Please design the upright between conveyor opening and side door. It is welded between two beams 1,680 mm apart. Datum: centre of its foot, x into the cell, y rearward, z up.

Inner face, x 30:
- two welded brackets at z 1,040 and 1,580 carry a lift column: up to 1 kN, 177 mm from the upright's axis
- door lock, 500 N, two M4 at y 15, z 675 and 745
- cable guide plate, four M4 at y ±12, z 1,160 and 1,200

Outer face, x −30:
- clear pane, M4 at y −17, z 205, 365, 525 and 685
- stop button, M4 at y −20, z 1,091 and y 20, z 1,139
- button box, M4 at y 0, z 891 and 1,039

Front face: 60 mm rail at z 760 and guard lugs, all welded. Leads in 12 mm sleeves cross it at z 965 and 1,115. We build 20 a year.

Nearly everything here hangs on M4 screws that no one can reach from behind, so the wall itself must hold the threads. A 60 × 60 × 4 hollow section in S235 gives each screw 4 mm, more than five pitches.

The lift column is the real load: 1 kN × 0.177 m = 177 N m. With 14.5 cm³ that is 12 MPa, and 15 MPa where the 12 mm holes leave 12 cm³, so the tube is stiff rather than hard-worked, which suits a lift guide.

The tube is sawn to 1,680 mm and drilled in a jig, because the holes on two faces must agree with the lock, pane and boxes. The two 12 mm holes go through both walls in line, so a sleeve can be pushed straight across and the leads never touch a cut edge. One 6 mm hole near the foot vents the closed tube during welding.

A bare tube would leave lock, guide plate, pane, stop button and button box without a thread, and the leads without a way through. So the model's list of holes has the fourteen M4 threads at the places in the brief, drilled 3.3 mm through the one wall and drawn at 4 mm; the two 12 mm holes at y 0, z 965 and 1,115, through both walls; and the 6 mm vent in the front face at x 0, z 100.

The model, in CadQuery:

```python
"""Door mullion."""

import cadquery as cq

BASE = 240
TOP = 2240
MAIN_TUBE = (80, 160, 6)
LIGHT_TUBE = (60, 60, 4)
TUBE_H = MAIN_TUBE[1]
FLOOR_Z, LINTEL_Z = BASE + TUBE_H, TOP - TUBE_H
MULLION_L = LINTEL_Z - FLOOR_Z
FACE, WALL = LIGHT_TUBE[0] / 2, LIGHT_TUBE[2]
OUTER_M4 = [(-17, 205), (-17, 365), (-17, 525), (-17, 685),  # clear pane
            (-20, 1091), (20, 1139),  # stop button
            (0, 891), (0, 1039)]  # button box
INNER_M4 = [(15, 675), (15, 745),  # door lock
            (-12, 1160), (12, 1160), (-12, 1200), (12, 1200)]  # cable guide plate


def tube(size, length):
    """EN 10219 hollow section: width, height, wall."""
    w, h, wall = size
    outer = cq.Workplane("XY").rect(w, h).extrude(length).edges("|Z").fillet(2 * wall)
    inner = cq.Workplane("XY").rect(w - 2 * wall, h - 2 * wall).extrude(length).edges("|Z").fillet(wall)
    return outer.cut(inner)


outer_face = cq.Workplane("YZ", origin=(-FACE, 0, 0))
inner_face = cq.Workplane("YZ", origin=(FACE, 0, 0))

# vent for welding
vent = cq.Workplane("XZ", origin=(0, -FACE, 0)).center(0, 100).circle(6 / 2).extrude(-WALL)

# sleeves of the leads, through both walls
sleeves = outer_face.pushPoints([(0, 965), (0, 1115)]).circle(12 / 2).extrude(LIGHT_TUBE[0])

# M4 threads, drilled 3.3, drawn at the thread's major diameter
outer_threads = outer_face.pushPoints(OUTER_M4).circle(4 / 2).extrude(WALL)
inner_threads = inner_face.pushPoints(INNER_M4).circle(4 / 2).extrude(-WALL)

result = (
    tube(LIGHT_TUBE, MULLION_L)
    .cut(vent)
    .cut(sleeves)
    .cut(outer_threads)
    .cut(inner_threads)
)
```
